Please design the arm that carries one motor of a small quadcopter. We need 1,600 a year, and one shape must serve all four corners.

Datum: the motor axis, with distances measured inward along the arm's centre line.

- Motor: four M2 screws on any circle from 9 to 12 mm; its shaft clip needs a 5.5 mm hole.
- Two flat plates clamp the arm from 52 mm inward. Their spacing will follow your thickness.
- An M2 clamp screw passes at 56.5 mm, and an M2 screw that also holds the flight board at 66.0 mm.
- The inner end bears in a round seat of 4.0 mm radius, centred at 71.5 mm.
- On front arms a 2.5 mm pin stands at 54.7 mm, 5.3 mm off the centre line.

Thrust is 4.1 N upward. After a crash the arm must slide out with the board's screw only slackened. Price matters, and so does stiffness.

Thrust bends the arm most at the clamp screw, 56.5 mm from the motor. I rout it from 3 mm 7075-T6, 7.8 mm wide there. The 2.2 mm hole leaves 5.6 mm, so the stress is 4.1 x 56.5 / 8.4 = 28 MPa, and the tip rises about 0.2 mm. Carbon sheet would be lighter, but dearer for a piece that gets broken.

Outward the arm narrows to 5.2 mm, where the moment is small, then widens to a 13.6 mm pad. Four radial slots, 2.1 mm wide, cover the 9 to 12 mm circles round a 5.8 mm hole. Two horns flank a notch at the tip.

The root is a fork. Its 2.2 mm slot is open at the inner end, so the arm slides off the board's screw. The rounded end has a 3.9 mm radius, 0.1 mm less than its seat, and the flank passes the pin by 0.15 mm. The whole profile is cut flat in one set-up.

The model, in FreeCAD:

```python
"""Arm. The root is forked: with the flight board's screw slack, the arm slides in between the plates up to its round seat, and takes its clamp screw."""

import math
import FreeCAD as App
import Part
from FreeCAD import Vector

arm_t = 3  # in aluminium, nearly as stiff as 3.5 in carbon
edge_break = 0.3
m2_clear = 2.2
wheelbase, motor_bearing = 168, 43.2
motor_x = wheelbase / 2 * math.cos(math.radians(motor_bearing))
motor_y = wheelbase / 2 * math.sin(math.radians(motor_bearing))
stack_pitch = 25.5
motor_circles, motor_slot_w, motor_hole_d = (9, 12), 2.1, 5.8  # 1404 to 1804 motors, 4 x M2
stack_station = math.hypot(motor_x - stack_pitch / 2, motor_y - stack_pitch / 2)
clamp_station = stack_station - 9.5
root_station = stack_station + 5.5
root_w = 7.8
arm_side = [(4.6, 1.1, 1.1), (10.8, 2.8, 0.7), (7.2, 6.8, 1.5), (-5.4, 6.8, 2.5), (-9.6, 2.6, 2.5), (-50, root_w / 2, 0), (-root_station - root_w / 2, root_w / 2, root_w / 2)]


def outline(corners):
    """A face through the corners, each rounded to its radius."""
    points = [Vector(x, y, 0) for x, y, r in corners]
    starts, ends, arcs = [], [], []
    for i, corner in enumerate(points):
        r = corners[i][2]
        if r == 0:
            starts.append(corner)
            ends.append(corner)
            arcs.append(None)
            continue
        u = (points[i - 1] - corner).normalize()
        v = (points[(i + 1) % len(points)] - corner).normalize()
        half = u.getAngle(v) / 2
        start = corner + u * (r / math.tan(half))
        end = corner + v * (r / math.tan(half))
        middle = corner + (u + v).normalize() * (r / math.sin(half) - r)
        starts.append(start)
        ends.append(end)
        arcs.append(Part.Arc(start, middle, end).toShape())
    edges = []
    for i in range(len(points)):
        if arcs[i]:
            edges.append(arcs[i])
        following = starts[(i + 1) % len(points)]
        if ends[i].distanceToPoint(following) > 1e-6:
            edges.append(Part.LineSegment(ends[i], following).toShape())
    return Part.Face(Part.Wire(edges))


def slot(length, width):
    """A slot through the arm's thickness, along x, with its length between the end centres."""
    x, r = length / 2, width / 2
    edges = [
        Part.LineSegment(Vector(-x, -r, 0), Vector(x, -r, 0)).toShape(),
        Part.Arc(Vector(x, -r, 0), Vector(x + r, 0, 0), Vector(x, r, 0)).toShape(),
        Part.LineSegment(Vector(x, r, 0), Vector(-x, r, 0)).toShape(),
        Part.Arc(Vector(-x, r, 0), Vector(-x - r, 0, 0), Vector(-x, -r, 0)).toShape(),
    ]
    return Part.Face(Part.Wire(edges)).extrude(Vector(0, 0, arm_t))


arm_holes = {m2_clear: [(-clamp_station, 0)]}

arm = outline(arm_side + [(x, -y, r) for x, y, r in reversed(arm_side)]).extrude(Vector(0, 0, arm_t))
fork = slot(2 * (root_station - stack_station), m2_clear)
arm = arm.cut(fork.translated(Vector(-root_station, 0, 0))).removeSplitter()

# the two upright edges at the fork's tips
tips = [e for e in arm.Edges if e.CenterOfMass.x < -root_station - 3.5]
arm = arm.makeFillet(0.6, tips)
top = [e for e in arm.Edges if e.CenterOfMass.z > arm_t - 1e-4]
arm = arm.makeChamfer(edge_break, top)

cuts = [Part.makeCylinder(motor_hole_d / 2, arm_t)]
motor_slot = slot((motor_circles[1] - motor_circles[0]) / 2, motor_slot_w)
motor_slot.translate(Vector(sum(motor_circles) / 4, 0, 0))
for angle in (45, 135, 225, 315):
    cuts.append(motor_slot.rotated(Vector(0, 0, 0), Vector(0, 0, 1), angle))
for d, spots in arm_holes.items():
    for x, y in spots:
        cuts.append(Part.makeCylinder(d / 2, arm_t, Vector(x, y, 0)))

result = arm.cut(cuts)
Part.show(result)
```
